Design one pinion for all three rack drives of a stone saw, 180 a year. It runs on a hardened module 3 rack, 29 mm wide, with a right-hand helix of 19.53 degrees and a tooth pitch of 10 mm along the rack. One turn must move the axis 240 mm. The shaft is 35 mm bright bar with a 10 x 8 x 40 key, and nothing but the pinion itself can take the helix's thrust to it. Tooth force is 2 kN in steady feed and 5.2 kN at peak, at up to 28 rpm, with oil but some grit about. At assembly the pinion passes through a 90 mm hole.

240 mm a turn at 10 mm pitch gives 24 teeth, left-handed to suit the rack. The tip diameter is 82.4 mm, so it goes through the 90 mm hole. The teeth are 28 mm wide, just inside the rack's width, and thinned by 0.3 mm for backlash.

C45 is turned, hobbed and then hardened by induction on the teeth only, since they meet a hardened rack and grit. The bore is ground afterwards to 35.04 mm.

A 40 mm key needs more length than the teeth give, so a hub 55 mm across brings the total length to 48 mm. The hub also takes an M8 screw with a dog point that stands in a hole of the shaft. Peak thrust is 5.2 x tan 19.53° = 1.8 kN, which puts about 78 N/mm² on the 5.5 mm point. Friction alone would not be trusted with that.

The model, in build123d:

```python
"""Pinion. Left-hand helical, with a tooth on +x at the middle of its face."""

import math
from build123d import *

Y = Vector(0, 1, 0)
Z = Vector(0, 0, 1)


def both(size):
    return -size, size


def polar(radius, angle):
    return radius * math.cos(math.radians(angle)), radius * math.sin(math.radians(angle))


MODULE, TEETH, TOOTH_PITCH, BACKLASH = 3, 24, 10, 0.3
HELIX = math.degrees(math.acos(math.pi * MODULE / TOOTH_PITCH))
PINION_R = TEETH * TOOTH_PITCH / (2 * math.pi)
PINION_FACE, PINION_LENGTH, PINION_HUB, PINION_SCREW = 28, 48, 55, 38
SHAFT = 35
KEY = (10, 8, 40)
KEY_DEPTH = 5
PINION_BORE = SHAFT + 0.04  # F7, as the shaft is bright bar


def along(point, way):
    return Location(Plane(origin=point, z_dir=way))


def block(xs, ys, zs, mode=Mode.ADD):
    with Locations((sum(xs) / 2, sum(ys) / 2, sum(zs) / 2)):
        Box(abs(xs[1] - xs[0]), abs(ys[1] - ys[0]), abs(zs[1] - zs[0]), mode=mode)


def boss(points, way, d, length, mode=Mode.ADD):
    with Locations(*[along(p, way) for p in points]):
        Cylinder(d / 2, length, align=(Align.CENTER, Align.CENTER, Align.MIN), mode=mode)


def drill(points, way, d, depth):
    boss(points, way, d, depth, Mode.SUBTRACT)


def keyway_top(radius, key, depth):
    return radius - depth + key[1] + 0.3


def keyway(radius, zs, key, depth, side=1):
    block((0, side * keyway_top(radius, key, depth)), both(key[0] / 2), zs, Mode.SUBTRACT)


pressure = math.atan(math.tan(math.radians(20)) / math.cos(math.radians(HELIX)))
base, tip, root = PINION_R * math.cos(pressure), PINION_R + MODULE, PINION_R - 1.25 * MODULE
twist = math.degrees(PINION_FACE * math.tan(math.radians(HELIX)) / PINION_R)

def half_tooth(radius):
    angle = math.acos(base / max(radius, base))
    return math.degrees((TOOTH_PITCH / 2 - BACKLASH) / (2 * PINION_R) + math.tan(pressure) - pressure - math.tan(angle) + angle)

radii = [base + (tip - base) * (k / 5) ** 1.5 for k in range(6)]
step = 360 / TEETH
with BuildLine() as tooth:
    Line(polar(root, -half_tooth(root)), polar(base, -half_tooth(base)))
    Spline([polar(r, -half_tooth(r)) for r in radii])
    ThreePointArc(polar(tip, -half_tooth(tip)), (tip, 0), polar(tip, half_tooth(tip)))
    Spline([polar(r, half_tooth(r)) for r in radii[::-1]])
    Line(polar(base, half_tooth(base)), polar(root, half_tooth(root)))
    ThreePointArc(polar(root, half_tooth(root)), polar(root, step / 2), polar(root, step - half_tooth(root)))
teeth = Wire([edge.rotate(Axis.Z, twist / 2 + k * step) for k in range(TEETH) for edge in tooth.edges()])
with BuildPart() as part:
    add(Solid.extrude_linear_with_rotation(Face(teeth), (0, 0, 0), (0, 0, PINION_FACE), -twist))
    boss([(0, 0, PINION_FACE)], Z, PINION_HUB, PINION_LENGTH - PINION_FACE)
    drill([(0, 0, 0)], Z, PINION_BORE, PINION_LENGTH)
    keyway(SHAFT / 2, (0, PINION_LENGTH), KEY, KEY_DEPTH)
    drill([(0, 0, PINION_SCREW)], Y, 8, PINION_HUB / 2)

result = part.part
```
